- Keeps a ring magnet (9 mm outside, 6 mm bore, 2 mm thick) on a small air piston, so that switches outside the cylinder can sense it. The magnet is brittle and must not be clamped.
- Datum: the front face of the piston head. The magnet's seat, 5.85 mm across, runs to 2.15 mm; from there a 5.03 mm land runs to 4.65 mm.
- In front, at 4.65 mm, sits a soft stop ring, 7.6 mm outside. At the end of each forward stroke it pushes back with up to 55 N.
- The cylinder bore is 10 mm. An air hole in its wall faces this part and must not be choked.
- No screw or adhesive in the air space.
- One per gripper, 5,000 a year.

The collar must not draw the field away from the switches, so it is aluminium, turned from 6061-T6 bar.

Its bore is reamed to 5.00 mm for a press fit of 0.03 mm on the land. It stops against the end of the magnet's seat, which is 0.15 mm longer than the magnet, so the magnet stays free. A 0.2 mm chamfer in the bore starts the press; the collar then bears on a ring from 5.4 to 5.85 mm, about 4 mm², and 55 N makes 14 MPa there.

The outside is 8 mm. That overlaps the magnet by 1 mm all round, backs the whole stop ring, and leaves a 1 mm gap to the bore for air. The length of 2.5 mm fills the land, so the stop ring rests flat on the collar.

The part in build123d (millimetres):

```python
"""Magnet collar. Z points forward from the end that stops on the magnet's seat, 2.15 mm in front of the datum; the bore's chamfer is at that end."""

from build123d import *

EDGE = 0.2
COLLAR_D = 8
COLLAR_BORE = 5
COLLAR_T = 2.5
UPRIGHT = (Align.CENTER, Align.CENTER, Align.MIN)
d = COLLAR_D
length = COLLAR_T
edge = EDGE
bore = COLLAR_BORE
bore_edge = EDGE

with BuildPart() as piece:
    Cylinder(d / 2, length, align=UPRIGHT)
    if edge:
        chamfer(piece.edges().filter_by(GeomType.CIRCLE), edge)
    if bore:
        Hole(bore / 2)
    if bore_edge:
        chamfer(piece.faces().sort_by(Axis.Z)[0].inner_wires()[0].edges(), bore_edge)

result = piece.part
```
